We need the plate that closes the back of the grapple saw's frame; 100 a year. Heights are from the top of the frame's bottom plate, widths from the middle.

It stands on the bottom plate between two cheeks whose inner faces are at ±110 mm. Two inner plates butt against its front at heights 60 to 70 and 334 to 344. On its rear stand two 10 mm lugs, at ±55 to ±65, running from height 65 to 339. Each takes up to 23 kN from a tilt cylinder, at height 202 and 68 mm behind the plate, pulling up and back at 30° from vertical when the head is upright.

A rubber pad's ears reach height 377 on the rear, held by two M8 screws at ±64, height 361. The frame's top plate is at 404. At full tilt two 10 mm heels press on the rear at ±41, heights 71 to 83, with about 55 kN each.

The plate joins the cheeks, inner plates and lugs, and backs the pad. A flat rectangle does all of that, so it is laser cut from S355, welded in and painted.

It is 220 mm wide, to fill the space between the cheeks, and 377 mm high, so that the pad's ears are backed to their top edge. That leaves 27 mm below the top plate.

The thickness is 8 mm. The lugs' pull could bend a plate this thin, but both ends of each lug stand behind an inner plate, and the pull goes straight into those. The heels press 1 to 13 mm above the lower inner plate, which steadies the plate beside them but does not stand behind them. On 10 by 12 mm, 55 kN is about 460 MPa, above the 355 MPa at which S355 yields, so some denting is to be expected; its depth, and whether the plate bends there, are to be tested. The same 8 mm gives the M8 screws one diameter of thread, enough to hold a pad that is only pressed against the plate. The two holes are tapped after welding, which keeps spatter and distortion out of the threads. There are no other openings.

CAD program (build123d, mm):

```python
"""Back plate: x runs across the frame, y up and z to the rear. The top of the frame's bottom plate is at y = 338."""

import cmath
import math
from build123d import *

Z = (0, 0, 1)
JAW_Z = 540
BACK_T = 8
FRAME_LOW = JAW_Z - 202
CHEEK_Y = 110
BACK_TOP = 715
PAD_Z = 699
PAD_SCREW_Y = 64


def tangent(a, b):
    """Ends of the straight from circle a to circle b, each (x, y, r); a positive r lies on its left."""
    p, q = complex(*a[:2]), complex(*b[:2])
    out = -1j * cmath.rect(1, cmath.phase(q - p) - math.asin((b[2] - a[2]) / abs(q - p)))
    return [Vector(v.real, v.imag) for v in (p + a[2] * out, q + b[2] * out)]


def wrap(circles):
    """The face inside a string laid anticlockwise round circles: r < 0 is a hollow, no r a sharp corner."""
    circles = [(*c, 0)[:3] for c in circles]
    runs = [tangent(a, b) for a, b in zip(circles, circles[1:] + circles[:1])]
    edges = []
    for (a, b), (c, _) in zip(runs, runs[1:] + runs[:1]):
        edges.append(Edge.make_line(a, b))
        if (c - b).length > 1e-6:
            edges.append(Edge.make_tangent_arc(b, b - a, c))
    return Face(Wire(edges))


def outline(corners):
    """The face inside anticlockwise corners (x, y) or (x, y, fillet radius)."""
    circles = []
    for before, corner, after in zip(corners[-1:] + corners, corners, corners[1:] + corners[:1]):
        a, b, c = (complex(*p[:2]) for p in (before, corner, after))
        turn = cmath.phase((c - b) / (b - a))
        r = math.copysign((*corner, 0)[2], turn)
        centre = b + (b - a) / abs(b - a) * r * (1j - math.tan(turn / 2))
        circles.append((centre.real, centre.imag, r))
    return wrap(circles)


def plate(face, t, z=0):
    extrude(face.moved(Location((0, 0, z))), t, dir=Z)


def holes(d, *points):
    with Locations(*points):
        Hole(d / 2)


def rectangle(x0, x1, y0, y1, r=0):
    return outline([(x0, y0, r), (x1, y0, r), (x1, y1, r), (x0, y1, r)])


with BuildPart() as p:
    plate(rectangle(-CHEEK_Y, CHEEK_Y, FRAME_LOW, BACK_TOP), BACK_T)
    holes(8, (-PAD_SCREW_Y, PAD_Z), (PAD_SCREW_Y, PAD_Z))

result = p.part
```
